This part joins an electric actuator to a worm gearbox and holds the worm's bearing on that side.

- Datum: the end face of the gearbox's worm tube; the actuator lies on the positive side.
- Tube: bore 62; four M10 threads, 20 deep, on a circle of 84 mm at 45°. The bearing's outer ring ends at −10.
- Worm: a 30 mm journal, to be sealed by a bought 30 × 47 × 7 lip seal. From +4 on it carries a coupling hub, 48 mm across, that turns.
- Actuator: joint face at +35, to JB 2920 size 3: spigot 124.9 mm across and 3 long, four M12 threads on a circle of 160 mm at 45°. Its bolts enter from the gearbox's side.
- Loads: bearing thrust 51 kN at worst; actuator torque 160 N m at the trip and 260 N m under a rough hand; actuator mass 35 kg, centred about 120 mm beyond the joint.
- Grease inside, flooding outside.
- 400 a year.

The bearing thrust governs: 51 kN over four M10 screws is 12.8 kN each, about 220 MPa. The actuator's weight, centred 155 mm from these screws' joint, adds only some 53 N m. Ductile iron carries this, sand cast and then turned, so that spigot, seal seat and actuator recess share one axis.

The spigot, 61.94 mm across, reaches 10 mm into the tube and backs the bearing ring. An O-ring groove lies round it, and the lip seal sits inside it against a thin web at the joint, so the sealing takes no extra length. The actuator's joint is sealed with an unbroken ring of flange sealant, laid at assembly on the 10.75 mm of land between the recess and the M12 holes. Between bare faces a flood would fill the space round the coupling hub and press on the back of the lip seal, whose lip faces the grease. The tube's joint gets sealant too, in a closed ring round each M10 hole: the O-ring lies inside the circle of these screws, so water in that joint would rise through their holes and under their heads into the same space. Whoever parts either joint must clean its faces and lay the sealant afresh.

Behind the web a 54 mm bore gives the coupling hub 3 mm all round and 2 mm at its end. The M10 heads sit in counterbores, below the floor of the recess that takes the actuator's spigot.

That recess is 125 mm across and 4 deep. The outer flange is 190 mm across and 12 thick. The body behind it is only 124 mm across, which leaves room for the M12 heads.

The model, in build123d:

```python
"""Input flange. Origin: on the end of the worm's tube."""

from math import cos, radians, sin
from build123d import *

TUBE_END = 126
TAPER_BEARING, TAPER_SEAT = (30, 62, 21.25), 116  # ISO 355 32206
CLAW_FROM = 130
CLAW_CLEAR = 2  # the hub stands on the worm's shoulder, this far from the input flange's web
INPUT_R, INPUT_BOSS_R, INPUT_FRONT, INPUT_BACK = 95, 62, 149, 161
WORM_SEAL, INPUT_SCREW_SEAT = (30, 47, 7), 18  # ISO 6194
BASE_BOLT_R = 80
BASE_SPIGOT = 125
BASE_RECESS = 4  # a ring of flange sealant goes round it on the joint face
CLEARANCE = {3: 3.4, 4: 4.5, 5: 5.5, 6: 6.6, 8: 9, 10: 11, 12: 13.5, 14: 15.5, 20: 22}  # ISO 273
CORD_GROOVE = {1.8: (1.4, 2.5), 2.65: (2.1, 3.6), 3.55: (2.8, 4.8)}  # ISO 3601-2: depth and width in a round, by the O-ring's cord
ACROSS = {"X": Plane.YZ, "Y": Plane.ZX, "Z": Plane.XY}  # places across an axis are (y, z), (z, x), (x, y)
THROUGH = {"X": Plane.XY, "Y": Plane.YZ, "Z": Plane.ZX}  # half sections are (along, radius)


def polar(r, angle):
    return r * cos(radians(angle)), r * sin(radians(angle))


def circle_of(r, count, start=0, centre=(0, 0)):
    return [(centre[0] + u, centre[1] + v) for u, v in (polar(r, start + 360 * k / count) for k in range(count))]


def seat(way, level, at=(0, 0), turn=0):
    """A place on the face that lies at level on an axis and looks that way."""
    return ACROSS[way[1]].location * Location((*at, level), (180 * (way[0] == "-"), 0, turn))


def seats(way, level, places, turn=0):
    return [seat(way, level, at, turn) for at in places]


INPUT_SCREWS = circle_of(42, 4, 45)  # flange sealant round each hole, on the tube's joint
BASE_BOLTS = circle_of(BASE_BOLT_R, 4, 45)
BASE_HOLES = CLEARANCE[12], INPUT_BACK - INPUT_FRONT, seats("+Z", INPUT_BACK - TUBE_END, BASE_BOLTS)  # JB 2920 size 3
INPUT_HOLES = CLEARANCE[10], INPUT_BACK - TUBE_END - BASE_RECESS, seats("+Z", INPUT_BACK - TUBE_END - BASE_RECESS, INPUT_SCREWS)
INPUT_COUNTERBORES = 18, INPUT_HOLES[1] - INPUT_SCREW_SEAT, INPUT_HOLES[2]


def outline(points):
    """A closed sketch; a third number rounds that corner."""
    with BuildSketch() as sketch:
        Polygon(*[point[:2] for point in points], align=None)
        for u, v, r in (point for point in points if len(point) == 3):
            fillet(sketch.vertices().sort_by_distance((u, v, 0))[0], r)
    return sketch.sketch


def turned(points, axis="Z", at=(0, 0), mode=Mode.ADD):
    """Revolves a half section of (along, radius) points."""
    centre = ACROSS[axis].from_local_coords(at)
    revolve(Pos(centre) * (THROUGH[axis] * outline(points)), Axis(centre, ACROSS[axis].z_dir), mode=mode)


def sink(points, places):
    """Takes a turned tool's shape out at each place."""
    with BuildPart() as tool:
        turned(points)
    add([place * tool.part for place in places], mode=Mode.SUBTRACT)


def pierce(d, depth, places):
    """Holes through a wall of that depth, or with a flat floor."""
    sink([(0, 0), (0, d / 2), (-depth, d / 2), (-depth, 0)], places)


def lead_in(d, size, places):
    sink([(0, 0), (0, d / 2 + size), (-size, d / 2), (-size, 0)], places)


def groove(inner, outer, start, end, axis="Z", at=(0, 0)):
    turned([(start, inner / 2), (end, inner / 2), (end, outer / 2), (start, outer / 2)], axis, at, Mode.SUBTRACT)


def ring_groove(d, level, cord, axis="Z"):
    depth, width = CORD_GROOVE[cord]
    groove(d - 2 * depth, d, level - width / 2, level + width / 2, axis)


spigot, r, front, back = TAPER_SEAT - TUBE_END, TAPER_BEARING[1] / 2 - 0.03, INPUT_FRONT - TUBE_END, INPUT_BACK - TUBE_END
web = CLAW_FROM - CLAW_CLEAR - TUBE_END
with BuildPart() as flange:
    turned([(spigot, 26), (spigot, r, 1), (0, r), (0, INPUT_BOSS_R - 1, 4), (front, INPUT_BOSS_R, 3), (front, INPUT_R, 2), (back, INPUT_R, 1), (back, BASE_SPIGOT / 2), (back - BASE_RECESS, BASE_SPIGOT / 2),
            (back - BASE_RECESS, 27), (web, 27), (web, 19), (0, 19), (0, WORM_SEAL[1] / 2), (spigot + 2, WORM_SEAL[1] / 2), (spigot + 2, 26)])
    ring_groove(TAPER_BEARING[1], spigot / 2, 2.65)
    lead_in(WORM_SEAL[1], 0.8, [seat("-Z", spigot + 2)])
    for holes in (BASE_HOLES, INPUT_HOLES, INPUT_COUNTERBORES):
        pierce(*holes)

result = flange.part
```
